Needed: 600 pistons a year for a short double-acting air cylinder, 2 to 8 bar, 5 to 90 °C. Distances count forward from the rear cover's stop face.

- Bore: 95 mm, polished hard-anodised aluminium, full size from 5.0 on. Air enters at 2 to 4 and at 30 to 32; the seal must not cross either inlet.
- Rear cover: flat to 41 across, then sloping forward to 3 at 76 across, and level from there.
- Floor at 32, with a hub 60 across rising to 26.5, which is the front stop.
- Travel 17.
- Stem: 27.97 across, end face at 7.5 when the piston is back, with a central M8 thread. An O-ring 9 x 1.5, sunk in the end face round the thread, seals the screw's hole against the piston. A 3 mm pin stands 3 high at radius 10, toward 90°.
- Two magnetic switches lie outside the bore at radius 54.4, 5 mm either side of 90°.
- Thrust at 8 bar: 5.7 kN forward, 5.2 kN back. Side loads tilt the piston; metal must not touch the bore.

Length is scarce, so the piston nests over the hub. A dish 62 across and 5 deep clears the hub by 1 mm all round, and its floor is the front stop. Without the dish the cylinder would be 5 mm longer.

I turn it from 7075-T6, which is light and strong enough, and anodise it. The rim is 94.5 across, 0.25 clear of the bore. One groove takes a split acetal guide ring 4 wide, which carries side load; the other takes an X-ring. The seal groove lies 5.0 to 8.15 from the rear stop, and 17 further at the front, so it stays between the inlets.

The rim is 11 thick, and a conical crown brings the overall height at the middle to 14.5. Less the 5 deep dish and the 2 deep stem seat, that leaves 7.5 of metal where the screw pulls. A 28 mm seat centres the stem, and the countersunk M8 head sits below the stop face. Two 6.1 mm pockets hold magnets near the switches, and the pin's hole keeps them pointing that way.

The part in build123d (millimetres):

```python
"""Piston. Heights count rearward from the front of its rim, which lies 14.5 forward of the stop face when the piston is back."""

import math
from build123d import *

JAW_ANGLES = (90, 210, 330)
MAGNET_ANGLE = JAW_ANGLES[0]
EDGE = 0.4
LEAD_IN = 0.3
BORE_D = 95
STEM_D = 28
HUB_D = 60
REED_PITCH = 10
HEAD_SINK = 0.2  # countersunk heads lie below their face
PISTON_D, PISTON_H, RIM_T = BORE_D - 0.5, 14.5, 11
DISH_D, DISH_DEPTH, DISH_ROOT = HUB_D + 2, 5, 2  # passes over the housing's hub
CROWN_D, CROWN_FOOT_D = 36, 76  # the rear thickens toward the middle without a step
BAND_GROOVE_D, BAND_GROOVE_Z, BAND_GROOVE_W = 91.9, 1.1, 4.15  # for a guide ring 4 x 1.55
SEAL_GROOVE_D, SEAL_GROOVE_Z, SEAL_GROOVE_W = 90.5, 6.35, 3.15
STEM_SEAT_DEPTH, STEM_SEAT_ROOT, STEM_SEAT_LEAD = 2, 0.5, 0.2
STEM_SEAT_Z = DISH_DEPTH + STEM_SEAT_DEPTH
PISTON_SCREW = 8
PISTON_CLEAR_D = 8.5
MAGNET_D = 6
MAGNET_R = 40.5
MAGNET_POCKET_D, MAGNET_POCKET_DEPTH = MAGNET_D + 0.1, 9.5
INDEX_R, INDEX_DEPTH = 10, 3.5  # the pin that turns the magnets toward their switches
PIN_CLEAR_D = 3.1
SINK_RATIO = 2.24  # head of an ISO 10642 screw
DRILL_ANGLE = 140


def polar(r, angle):
    return r * math.cos(math.radians(angle)), r * math.sin(math.radians(angle))


def facing_front(x, y, z):
    return Location((x, y, z), (180, 0, 0))


def point_h(d):
    return d / 2 / math.tan(math.radians(DRILL_ANGLE / 2))


def spun(outline):
    """A body of revolution about z from its (r, z) outline."""
    with BuildPart(mode=Mode.PRIVATE) as body:
        with BuildSketch(Plane.XZ):
            with BuildLine():
                Polyline(*outline, close=True)
            make_face()
        revolve(axis=Axis.Z)
    return body.part


def hole(*steps, mouth=LEAD_IN, pointed=True, above=0):
    """The room of a hole that runs down from z = 0 through steps of (diameter, depth), with a chamfered mouth and a drill's point."""
    r = steps[0][0] / 2
    outline, top = [(0, above), (r + mouth + above, above)], mouth
    for d, depth in steps:
        outline += [(d / 2, -top), (d / 2, -depth)]
        top = depth
    outline.append((0, -top - pointed * point_h(steps[-1][0])))
    return spun(list(dict.fromkeys(outline)))


def cut(room, places):
    with Locations(*places):
        add(room, mode=Mode.SUBTRACT)


def circles_at(part, z):
    """The round edges at one height, smallest first."""
    return part.edges().filter_by(GeomType.CIRCLE).filter_by_position(Axis.Z, z, z).sort_by(SortBy.RADIUS)


def reed_points(r):
    return [tuple((Rot(0, 0, MAGNET_ANGLE) * Pos(r, side * REED_PITCH / 2)).position)[:2] for side in (-1, 1)]


rim, dish, seat = PISTON_D / 2, DISH_D / 2, STEM_D / 2
front = [(0, STEM_SEAT_Z), (seat, STEM_SEAT_Z), (seat, DISH_DEPTH + STEM_SEAT_LEAD), (seat + STEM_SEAT_LEAD, DISH_DEPTH), (dish, DISH_DEPTH),
         (dish, EDGE), (dish + EDGE, 0), (rim - EDGE, 0), (rim, EDGE)]
grooves = [point for d, z, w in ((BAND_GROOVE_D, BAND_GROOVE_Z, BAND_GROOVE_W), (SEAL_GROOVE_D, SEAL_GROOVE_Z, SEAL_GROOVE_W))
           for point in ((rim, z), (d / 2, z), (d / 2, z + w), (rim, z + w))]
rear = [(rim, RIM_T - EDGE), (rim - EDGE, RIM_T), (CROWN_FOOT_D / 2, RIM_T), (CROWN_D / 2, PISTON_H), (0, PISTON_H)]
sink = (SINK_RATIO * PISTON_SCREW - PISTON_CLEAR_D) / 2 + HEAD_SINK
with BuildPart() as piston:
    add(spun(front + grooves + rear))
    fillet(circles_at(piston, DISH_DEPTH)[-1], DISH_ROOT)
    fillet(circles_at(piston, STEM_SEAT_Z)[0], STEM_SEAT_ROOT)
    cut(hole((PISTON_CLEAR_D, PISTON_H), mouth=sink), [Pos(0, 0, PISTON_H)])
    cut(hole((MAGNET_POCKET_D, MAGNET_POCKET_DEPTH), mouth=0, pointed=False), [facing_front(*p, 0) for p in reed_points(MAGNET_R)])
    cut(hole((PIN_CLEAR_D, INDEX_DEPTH)), [facing_front(*polar(INDEX_R, MAGNET_ANGLE), STEM_SEAT_Z)])

result = piston.part
```
